- Moving end of a vacuum feedthrough: holds a door's axle and closes the top of the bellows.
- Datum: centre of the underside; y points to the rear.
- Shaft: 17.92 mm, pushes on the underside; an 11.96 mm tenon rises 6.5 mm. Permanently joined from below.
- Bellows: 44.5 mm outside, thin diaphragm, welded round the underside.
- Door axle: across the head along y at 26.5 mm height. It needs a 10.3 mm hole in front and a 6.35 mm hole behind, with free space from y = −7.7 to 5.0 mm. Two No. 10 socket screws enter from the front, 13 mm to either side.
- Dust cap: sits at 11.5 mm height, held by M3 screws at x = ±11, y = −1.4 mm.
- Load: 5,000 N down at the axle.
- 1e-8 mbar above, air below; 120 °C bake.
- 400 a year, within a sleeve of 49.2 mm bore.

The axle needs support on both sides of a 12.7 mm gap, so the head is a fork. I mill it from a turned 316L blank, 44.5 mm across to match the bellows. The metal suits both vacuum and welding.

Both fingers are 6.6 mm thick. The front one takes the blank's full width because it also carries the lock screws, with 8.3 mm counterbores for their heads. With the screws 13 mm out, a plain counterbore would break out of the finger's side by 0.1 mm at the front face and leave a sharp edge of 40°. Each mouth therefore has a 0.5 mm chamfer: it still opens at the side, but the edge there is a blunt 84° or more. The rear one holds only the axle's end, so 18 mm is enough. The smaller hole bears half the load: 2,500 / (6.6 × 6.35) = 60 MPa.

The fork's floor is at 11.5 mm, where the cap sits. The shaft's socket is 7 mm deep and blind, so 4.5 mm of solid metal parts air from vacuum above it, and 3.6 mm beside it, at the M3 threads. The M3 holes are blind as well and need vented screws, or they would trap air.

A groove above the bottom edge leaves a 0.4 mm lip that melts evenly with the thin bellows.

The model, in CadQuery:

```python
"""Head."""

import cadquery as cq

LIP_T, LIP_GROOVE_D, LIP_GROOVE_W = 0.4, 42, 2.6
SOCKET_D, SOCKET_L, FLOOR_Z = 12, 7, 11.5
HEAD_D, HEAD_H, FLAT_Y, FINGER_T = 44.5, 35.5, -14.3, 6.6
FORK_GAP, REAR_W, REAR_H = 12.7, 18, 34
REAR_Y = FLAT_Y + FINGER_T + FORK_GAP
PIVOT_Z, PIVOT_D, REAR_PIVOT_D = 26.5, 10.3, 6.35
LOCK_X, LOCK_D, LOCK_BORE_D, LOCK_BORE_L = 13, 5.5, 8.3, 3.5  # for ASME B18.3 No. 10 socket screws
LOCK_CHAMFER = 0.5  # blunts the edge where the counterbores break out of the finger's side
CAP_SCREW_X, CAP_SCREW_Y, CAP_SCREW_D, CAP_PITCH, CAP_TAP_L = 11, -1.4, 3, 0.5, 6
CAP_SCREWS = [(-CAP_SCREW_X, CAP_SCREW_Y), (CAP_SCREW_X, CAP_SCREW_Y)]


def ring(bore, d, z, height):
    return cq.Workplane("XY", origin=(0, 0, z)).circle(d / 2).circle(bore / 2).extrude(height)


def tapped(holes, d, pitch, length):
    """A blind thread, drilled two pitches deeper."""
    return holes.cboreHole(round(d - pitch, 1), d, length, length + 2 * pitch)


def front_finger():
    slab = cq.Workplane("XY", origin=(0, FLAT_Y, FLOOR_Z)).box(
        HEAD_D, FINGER_T, HEAD_H - FLOOR_Z, centered=(True, False, False)
    )
    return (
        cq.Workplane("XY", origin=(0, 0, FLOOR_Z))
        .circle(HEAD_D / 2)
        .extrude(HEAD_H - FLOOR_Z)
        .intersect(slab)
    )


def rear_finger():
    return cq.Workplane("XY", origin=(0, REAR_Y, FLOOR_Z)).box(
        REAR_W, FINGER_T, REAR_H - FLOOR_Z, centered=(True, False, False)
    )


head = (
    cq.Workplane("XY")
    .circle(HEAD_D / 2)
    .extrude(FLOOR_Z)
    .cut(ring(LIP_GROOVE_D, HEAD_D, LIP_T, LIP_GROOVE_W))  # leaves a weld lip
    .cut(cq.Workplane("XY").circle(SOCKET_D / 2).extrude(SOCKET_L))
    .union(front_finger())
    .union(rear_finger())
)

# the door axle's pivot and its two lock screws
front = cq.Workplane("XZ", origin=(0, FLAT_Y, 0))
head = (
    head.copyWorkplane(front)
    .pushPoints([(0, PIVOT_Z)])
    .cboreHole(REAR_PIVOT_D, PIVOT_D, FINGER_T)
)
head = (
    head.copyWorkplane(front)
    .pushPoints([(-LOCK_X, PIVOT_Z), (LOCK_X, PIVOT_Z)])
    .cboreHole(LOCK_D, LOCK_BORE_D, LOCK_BORE_L)
)
# below the chamfer, the countersink's cone lies within the counterbore and the hole
head = (
    head.copyWorkplane(front)
    .pushPoints([(-LOCK_X, PIVOT_Z), (LOCK_X, PIVOT_Z)])
    .cskHole(LOCK_D, LOCK_BORE_D + 2 * LOCK_CHAMFER, 90, LOCK_CHAMFER)
)

floor = cq.Workplane("XY", origin=(0, 0, FLOOR_Z))
head = tapped(
    head.copyWorkplane(floor).pushPoints(CAP_SCREWS), CAP_SCREW_D, CAP_PITCH, CAP_TAP_L
)

result = head
```
